This is the backbone of a 198 g folding quadcopter, used dry, 50,000 a year; z runs up from the ground, −y forward. Four arm eyes turn on it, 12.4 mm across, 7.5 thick, bored 4.6, undersides at (±21.3,−28.4,34.7) and (±22.5,29.6,9), each lifted by 1.4 N 81 mm out; the front arms swing 120.5° rearward from 30° ahead of sideways, the rear ones 114° forward from 29.5° behind. It seats arm detents at (±9.6,−44.2,39.2) and (±9.6,13.8,13.5), a battery tunnel at (±12.2,−15,12.2) and (±9.5,38.5,12.2), a video board at (±12.4,±7.5,14.6) with a 20 mm square heat sink below, a camera unit under z 30 at (±21.2,−45) with 1.9 mm peg holes at (±15,−40.5), a 30×8×1 lamp board at y −60, ahead of it a nose strip 46.5 mm wide whose face starts at z 34.5, a downward lens at (0,−19.5), a battery barb ending at y 41.3, and a top shell along z 37, dropping to 16.75 behind y 18.5, screwed on through the four pivots and at (±21.9,−55,34.7).

With this many seats at different heights, one ABS injection moulding with 1.5 mm walls is the cheapest way to hold them all in line. Its floor steps with the arms: a chin at z 30 under the front eyes, a tray at z 5 under the rear ones.

Each eye turns on a 4.4 mm half post, 3.6 mm high, that meets the top shell's half inside the eye. The screw then clamps the posts and leaves the eye free. Three ribs, 1.15 mm thick, carry the eye's rim. One stands opposite the motor, because lift pries the eye's heel down there. The edges of the side openings stop each arm at both ends of its swing.

The heat sink gets an opening with 0.4 mm of room all round, so it stands in open air. A 16.8 x 16.4 mm hatch gives access to the downward camera. The battery's barb drops into a window that leaves 0.2 mm behind it. Bosses stand straight on the floors and leave the mould with the core.

CAD program (CadQuery, mm):

```python
"""Lower shell."""

import math
import cadquery as cq

WALL, RIB = 1.5, 1.15
DRAFT = 1  # outer walls
RIB_DRAFT = 0.6  # ribs, bosses and bores
PLAY = 0.15
ARM_PLAY = 0.25
BOARD_T = 1
BIG_PILOT, BIG_HOLE, BIG_WELL, BIG_BOSS, WELL_BOSS = 1.35, 1.9, 3.6, 3.8, 6
SMALL_PILOT = 1.1
SMALL_BOSS = 3.2
HOOD = [(-72, 23.8, 39.8, 0.4, 3.4, 37.3), (-50, 26.4, 46, 1.4, 5.9, 38.5), (-25, 29.4, 48.7, 2.2, 7, 39.5),
        (0, 18.3, 49.7, 1.2, 6.3, 42), (30, 18.3, 48.7, 1, 6.2, 41.5)]
PLAN_BLEND = 3.5
SHOULDER_R = 14
SEAM_Z = 37  # where the shells meet from nose to waist
NOSE_Y = -68.6
NOSE_R = 65
CHIN_RAKE = 5
SKIRT_Y, SKIRT_Z = 18.5, 16.75  # the seam drops here, to the top of the rear arms
TAIL_FOOT_Y = 47.6
FAIRING = [(16.5, 17.8), (28.5, 26, 3), (27.3, TAIL_FOOT_Y + 3)]  # plan of one side
CHIN_Z, CHIN_DRAFT, CHIN_R = 30, 3, 1.5
KEEL_W, KEEL_Y, BILGE_Z, BELLY_Z, BILGE_ANGLE = 18.3, -34.6, 13, 9, 40
TRAY_Z = 5
CHIN_FACET = [(14.5, 33.2), (19, 29), (26, 29), (23.8, 34.6)]
FEET = [(-33.5, -26.5, 7.5), (-11.5, -7.5, 5.5)]  # from y, to y, sole
FOOT_X = (14.6, 17.7)
NOSE_SCREW, NOSE_SEAT = (21.9, -55), 33.2
TUNNEL_SCREWS, TUNNEL_SEAT = [(12.2, -15), (9.5, 38.5)], 10.7
YOKE_SCREW = (21.2, -45)
YOKE_PEG = (15, -40.5)
PEG_D = 1.7
LEAD_HOLE = (-6.2, -1.5, -43.5, -37)  # camera and servo leads
HATCH = (-8.4, 8.4, -29.4, -13)
HATCH_SCREW = (5, -26.4)
HATCH_TOP = 11.2
GUIDE_RIBS = (-49, -3)  # they locate the top shell
OPENING_Y = 43.3  # the floor ends ahead of the battery's cap
STRIP_W = 23.3
STRIP_LOW = 34.5
STRIP_BACK = 2.8
LAMP_Y = -60
LAMP_W = 30
LAMP_RIB = 1.3
LAMP_RIB_X = 13.8
FRONT_PIVOT, FRONT_HEADING, FRONT_FOLD = (21.3, -28.4, 34.7), -30, 120.5
REAR_PIVOT, REAR_HEADING, REAR_FOLD = (22.5, 29.6, 9), 29.5, 114
ARM_L = 81
ARM_OFFSET = -6.3
ARM_W = 9.2
ROOT_H = 7.5
EYE_R = 6.2
POST_D = 4.4
POST_SPLIT, POST_SEAT = 3.6, -1.6  # the two halves of a pivot post meet; its screw bears
HEEL = 180 + math.degrees(math.atan2(ARM_OFFSET, ARM_L))  # the side of the eye that lies opposite the motor
LOWER_SEATS = (0, 60, -116)
WINDOW_END = 16.8  # the shells' wall ends square behind a folded front arm
INNER_BEND = 16
LEAF_L = 13
LEAF_Z = 5.6
BAR_W, BAR_T, DETENT_SCREW_X = 5.6, 2.2, 9.6
CAP_W = 16.8
LATCH_W = 6.2
LATCH_ROOM = 0.5
BARB_Y = (37.5, 41.3)
BARB_PLAY = 0.2
VIDEO_Z = 14.6
VIDEO_SCREWS = [(12.4, -7.5), (12.4, 7.5)]
SINK_W = 20
SINK_PLAY = 0.4
SIDES = (1, -1)
FRONT_VIEW = "XZ"  # sketches in x and z; depth runs toward the nose
SIDE_VIEW = "YZ"


def lean(height, angle=DRAFT):
    return abs(height) * math.tan(math.radians(angle))


def rect(x0, x1, y0, y1, r=0):
    return [(x0, y0, r), (x1, y0, r), (x1, y1, r), (x0, y1, r)]


def flip(corners, side):
    return [(side * c[0], *c[1:]) for c in corners]


def both(half):
    return [*half, *flip(half[::-1], -1)]


def pairs(*spots):
    return [(side * x, y) for x, y in spots for side in SIDES]


def outline(corners, grow=0, plane="XY", z=0):
    """A wire through corners (x, y) or (x, y, radius), moved outward by grow, at height z over the plane."""
    if sum(a[0] * b[1] - a[1] * b[0] for a, b in zip(corners, corners[1:] + corners[:1])) < 0:
        corners = corners[::-1]
    points, ends = [cq.Vector(*c[:2]) for c in corners], []
    for k, corner in enumerate(corners):
        a, b = (points[k] - points[k - 1]).normalized(), (points[(k + 1) % len(points)] - points[k]).normalized()
        turn = math.atan2(a.cross(b).z, a.dot(b))
        tip = points[k] + cq.Vector(a.y + b.y, -a.x - b.x) * (grow / (1 + a.dot(b)))
        radius = max(corner[2] + (grow if turn > 0 else -grow), 0.2) if corner[2:] and corner[2] else 0
        reach = radius * abs(math.tan(turn / 2))
        ends.append((tip - a * reach, tip + b * reach, radius))
    start = ends[-1][1]
    path = cq.Workplane(plane).workplane(offset=z).moveTo(start.x, start.y)
    for before, after, radius in ends:
        path = path.lineTo(before.x, before.y)
        if radius:
            path = path.tangentArcPoint(after, relative=False)
    return path.close().val()


def prism(corners, z0, z1, draft=RIB_DRAFT, grow=0, plane="XY"):
    """An outline drawn at z0 and extruded to z1, narrowing by its draft."""
    ends = [outline(corners, g, plane, z) for g, z in ((grow, z0), (grow - lean(z1 - z0, draft), z1))]
    return cq.Workplane(obj=cq.Solid.makeLoft(ends, True))


def peg(d, z0, z1, draft=RIB_DRAFT):
    """A round boss or core pin, of diameter d at z0, that narrows by its draft toward z1."""
    (low, r0), (high, r1) = sorted([(z0, d / 2), (z1, d / 2 - lean(z1 - z0, draft))])
    foot, height = cq.Vector(0, 0, low), high - low
    solid = cq.Solid.makeCone(r0, r1, height, foot) if draft else cq.Solid.makeCylinder(r0, height, foot)
    return cq.Workplane(obj=solid)


def spread(part, spots):
    """Copies of a part at points or locations."""
    return cq.Workplane().pushPoints(spots).eachpoint(lambda loc: part.val().moved(loc))


def blended(column, y, reach):
    """A size of the hood at y: straight from row to row, with each kink rounded over reach."""
    rates = [(b[column] - a[column]) / (b[0] - a[0]) for a, b in zip(HOOD, HOOD[1:])]
    value = HOOD[0][column] + rates[0] * (y - HOOD[0][0])
    for row, before, after in zip(HOOD[1:], rates, rates[1:]):
        past = y - row[0]
        value += (after - before) * (past if past > reach else max(past + reach, 0) ** 2 / (4 * reach))
    return value


def bow(inset, z0, z1, rake=0):
    """The round nose in plan, as a solid to trim by; it has its size at z0."""
    return peg(2 * (NOSE_R - inset), z0, z1, rake).translate((0, NOSE_Y + NOSE_R, 0))


def bow_y(x):
    return NOSE_Y + NOSE_R - math.sqrt(NOSE_R**2 - x**2)


def spin(angle):
    return cq.Location((0, 0, 0), (0, 0, 1), angle)


class Corner:
    def __init__(self, front, side):
        self.front = front
        (x, y, z), heading, self.fold = (FRONT_PIVOT, FRONT_HEADING, FRONT_FOLD) if front else (REAR_PIVOT, REAR_HEADING, REAR_FOLD)
        self.hand = side if front else -side  # -1: the mirrored arm, which folds clockwise
        self.pivot = (side * x, y, z)
        self.place = cq.Location(self.pivot, (0, 0, 1), heading if side > 0 else 180 - heading)
        self.detent_boss = (side * DETENT_SCREW_X, y - LEAF_L - BAR_W / 2, z + LEAF_Z - BAR_T / 2)

    def at(self, u, v, fold=0):
        return (self.place * spin(self.hand * fold) * cq.Location((u, self.hand * v, 0))).toTuple()[0]

    def seats(self, angles):
        return [self.place * spin(self.hand * (HEEL + angle)) for angle in angles]

    def window(self):
        """The opening in the shells that the arm sweeps; its edges are the arm's two stops."""
        outer, inner = ARM_OFFSET - ARM_W / 2, ARM_OFFSET + ARM_W / 2
        hollow = lambda u: inner + INNER_R - math.sqrt(INNER_R**2 - (INNER_BEND - u) ** 2)
        folded = [(24, inner), (WINDOW_END, inner), (WINDOW_END, inner + 2), (12, inner + 2)] if self.front else [(10.5, hollow(10.5)), (6.5, hollow(6.5))]
        spots = [self.at(8, outer), self.at(24, outer), self.at(30, 0, self.fold / 2), *(self.at(u, v, self.fold) for u, v in folded)]
        return [spot[:2] for spot in spots]


INNER_R = (INNER_BEND**2 + (ARM_OFFSET + ARM_W / 2) ** 2 - EYE_R**2) / (2 * (EYE_R - ARM_OFFSET - ARM_W / 2))
CORNERS = [Corner(front, side) for front in (True, False) for side in SIDES]
SEAT_RIB = rect(WELL_BOSS / 2 - 0.5, EYE_R - 0.3, -RIB / 2, RIB / 2)


def chin_plan():
    (y0, w0), (y1, w1), (y2, w2) = (HOOD[k][:2] for k in (0, 2, 3))
    return both([(w0, y0), (w1, y1, SHOULDER_R), (w2 + (w2 - w1) / 5, y2 + (y2 - y1) / 5)])


def tray_plan():
    return both([FAIRING[0], FAIRING[1], (FAIRING[2][0], TAIL_FOOT_Y)])


def lower_form(wall=0.0):
    """Chin, keel and the tray under the rear arms as one solid; with a wall, the room in them."""
    rim, keel = SEAM_Z + wall, rect(-KEEL_W, KEEL_W, KEEL_Y, SKIRT_Y + 8)
    bilge = BILGE_Z + wall * math.tan(math.radians(BILGE_ANGLE / 2))
    return (
        prism(chin_plan(), rim, CHIN_Z + wall, CHIN_DRAFT, lean(wall, CHIN_DRAFT) - wall)
        .intersect(bow(wall - lean(wall + 1, CHIN_RAKE), rim + 1, CHIN_Z - 1, CHIN_RAKE))
        .faces("<Z").edges().fillet(CHIN_R - 0.8 * wall)
        .union(prism(keel, rim, bilge, DRAFT, lean(wall) - wall))
        .union(prism(keel, bilge, BELLY_Z + wall, BILGE_ANGLE, -wall - lean(SEAM_Z - bilge)))
        .union(prism(tray_plan(), SKIRT_Z + wall, TRAY_Z + wall, DRAFT, lean(wall) - wall))
    )


def strip_window():
    """The nose strip's lower outline, from the front."""
    half = [(STRIP_W, SEAM_Z + 7), (STRIP_W, SEAM_Z - 0.7, 0.8), (STRIP_W - 5, STRIP_LOW + 0.3, 12)]
    return [*half, (0, STRIP_LOW - 0.1, 300), *flip(half[::-1], -1)]


def skirt_cut():
    """The lower shell gives way to the top shell's skirt here, seen from the side."""
    return [(SKIRT_Y - 0.1 + lean(SEAM_Z - SKIRT_Z), SKIRT_Z), (60, SKIRT_Z), (60, SEAM_Z + 5), (SKIRT_Y - 0.1 - lean(5), SEAM_Z + 5)]


def tail_opening():
    return rect(-CAP_W - 0.3, CAP_W + 0.3, OPENING_Y, TAIL_FOOT_Y + 8)


def lamp_guide():
    """A channel round each end of the lamp board, in plan."""
    end, front, back = LAMP_W / 2 + PLAY, LAMP_Y - BOARD_T - 0.1, LAMP_Y + 0.1
    return [(LAMP_RIB_X, front - RIB), (end + RIB, front - RIB), (end + RIB, back + RIB), (LAMP_RIB_X, back + RIB),
            (LAMP_RIB_X, back), (end, back), (end, front), (LAMP_RIB_X, front)]


def chin_facets():
    facets = cq.Workplane()
    for side in SIDES:
        facets = facets.union(prism(flip(CHIN_FACET, side), 58, 72, 0, 0, FRONT_VIEW))
    return facets.cut(bow(0.35, SEAM_Z, CHIN_Z - 2, CHIN_RAKE))


def square(side, r):
    return rect(-side / 2, side / 2, -side / 2, side / 2, r)


chin, belly, tray = CHIN_Z + WALL, BELLY_Z + WALL, TRAY_Z + WALL

fittings = cq.Workplane()  # all that stands on the floors
for c in CORNERS:
    floor = (CHIN_Z if c.front else BELLY_Z) + WALL / 4
    fittings = (
        fittings.union(peg(WELL_BOSS, 0, -8, -RIB_DRAFT).translate(c.pivot))
        # the rim of the eye rides on these ribs; thrust presses its heel on the first
        .union(spread(prism(SEAT_RIB, 0, TRAY_Z - c.pivot[2], -RIB_DRAFT), c.seats(LOWER_SEATS)))
        .union(peg(SMALL_BOSS + 0.4, 0, floor - c.detent_boss[2], -RIB_DRAFT).translate(c.detent_boss))
    )
fittings = (
    fittings.union(spread(peg(WELL_BOSS, NOSE_SEAT + WALL, CHIN_Z, -RIB_DRAFT), pairs(NOSE_SCREW)))
    .union(spread(peg(BIG_BOSS, CHIN_Z + 5, CHIN_Z, -RIB_DRAFT), pairs(YOKE_SCREW)))
    .union(spread(peg(WELL_BOSS, TUNNEL_SEAT + WALL, TRAY_Z, -RIB_DRAFT), pairs(*TUNNEL_SCREWS)))
    .union(spread(peg(SMALL_BOSS, VIDEO_Z, BELLY_Z, -RIB_DRAFT), pairs(*VIDEO_SCREWS)))
)
for side in SIDES:
    x = side * LAMP_RIB_X
    fittings = (
        fittings.union(prism(rect(x - LAMP_RIB / 2, x + LAMP_RIB / 2, bow_y(x) + STRIP_BACK + 0.35, LAMP_Y - BOARD_T - 0.1), CHIN_Z, SEAM_Z - 1.5))
        .union(prism(rect(x - LAMP_RIB / 2, x + LAMP_RIB / 2, LAMP_Y + 0.1, LAMP_Y + 3), CHIN_Z, SEAM_Z - 1.5))
        .union(prism(flip(lamp_guide(), side), CHIN_Z, SEAM_Z - 1.5))
    )
for side in SIDES:
    for y in GUIDE_RIBS:
        guide = rect(blended(1, y, PLAN_BLEND) - WALL - 1.3, 30, y - RIB / 2, y + RIB / 2)
        fittings = fittings.union(prism(flip(guide, side), SEAM_Z - 0.3, BELLY_Z, -RIB_DRAFT))
headroom = cq.Workplane().box(40, 40, 10, centered=False).translate((-20, -60, SEAM_Z))
fittings = fittings.intersect(lower_form(WALL / 2).union(headroom))

shell = lower_form()
for side in SIDES:
    for y0, y1, sole in FEET:
        shell = shell.union(prism(flip(rect(*FOOT_X, y0, y1, 0.8), side), BILGE_Z + 0.3, sole, 2))
shell = (
    shell.cut(lower_form(WALL))
    .cut(prism(skirt_cut(), -35, 35, 0, 0, SIDE_VIEW))
    .cut(prism(tail_opening(), TRAY_Z, SKIRT_Z + 1, -DRAFT))
)
for c in CORNERS:
    shell = shell.cut(prism(c.window(), c.pivot[2] - ARM_PLAY, c.pivot[2] + ROOT_H + 1, -DRAFT))
shell = (
    shell.cut(prism(strip_window(), -NOSE_Y + 2, -bow_y(STRIP_W) - STRIP_BACK - 0.3, 0, 0, FRONT_VIEW))
    .cut(chin_facets())
    .cut(prism(rect(*HATCH, 2), BELLY_Z - 1, belly, DRAFT))
    .cut(prism(rect(*LEAD_HOLE, 1.5), CHIN_Z - 1, chin + 1, 0))
    .union(fittings)
)

# bridges for the belly cover's screws
edge = HATCH[2] - HATCH_SCREW[1]
shell = (
    shell.union(spread(prism(rect(-1.8, 1.8, edge - 1.6, 1.8, 1), belly, HATCH_TOP + 3.4), pairs(HATCH_SCREW)))
    .cut(spread(prism(rect(-2, 2, edge + 0.1, 2), belly, HATCH_TOP, DRAFT), pairs(HATCH_SCREW)))
    .cut(spread(peg(SMALL_PILOT, HATCH_TOP, HATCH_TOP + 3.4, 0), pairs(HATCH_SCREW)))
    .union(prism(rect(-4, 4, HATCH[3] - 1, HATCH[3] + 1.5), belly, belly + RIB))  # a ledge for its rear edge
    # the video module's heat sink stands out in the open air
    .cut(prism(square(SINK_W + 2 * SINK_PLAY, 0.8), BELLY_Z, belly, -DRAFT))
)
for side in SIDES:
    for y in GUIDE_RIBS:
        x = blended(1, y, PLAN_BLEND) - WALL
        shell = shell.union(prism(flip(rect(x - 1.3, x - 0.15, y - RIB / 2, y + RIB / 2), side), SEAM_Z - 0.3, SEAM_Z + 1.2, 2))

# lower halves of the pivot posts
pivots = [c.pivot for c in CORNERS]
shell = (
    shell.union(spread(peg(POST_D, 0, POST_SPLIT), pivots))
    .cut(spread(peg(BIG_WELL, POST_SEAT, -6, -RIB_DRAFT), pivots))
    .cut(spread(peg(BIG_HOLE, POST_SEAT, POST_SPLIT, -RIB_DRAFT), pivots))
)
for spots, seat in ((pairs(NOSE_SCREW), NOSE_SEAT), (pairs(*TUNNEL_SCREWS), TUNNEL_SEAT)):
    shell = (
        shell.cut(spread(peg(BIG_WELL, seat, seat - 6, -RIB_DRAFT), spots))
        .cut(spread(peg(BIG_HOLE, seat, seat + WALL, 0), spots))
    )
barb = LATCH_W / 2 + LATCH_ROOM  # the battery's latch drops into this window
shell = (
    shell.cut(spread(peg(BIG_PILOT, CHIN_Z, CHIN_Z + 5, -RIB_DRAFT), pairs(YOKE_SCREW)))
    .union(spread(peg(PEG_D, CHIN_Z, CHIN_Z - 1.5, 3), pairs(YOKE_PEG)))
    .cut(spread(peg(SMALL_PILOT, 0, BAR_T - 5.5, 0), [c.detent_boss for c in CORNERS]))
    .cut(spread(peg(SMALL_PILOT, VIDEO_Z, VIDEO_Z - 3.5, 0), pairs(*VIDEO_SCREWS)))
    .cut(prism(rect(-barb, barb, BARB_Y[0] - LATCH_ROOM, BARB_Y[1] + BARB_PLAY, 0.4), TRAY_Z, tray, 0))
)

result = shell
```
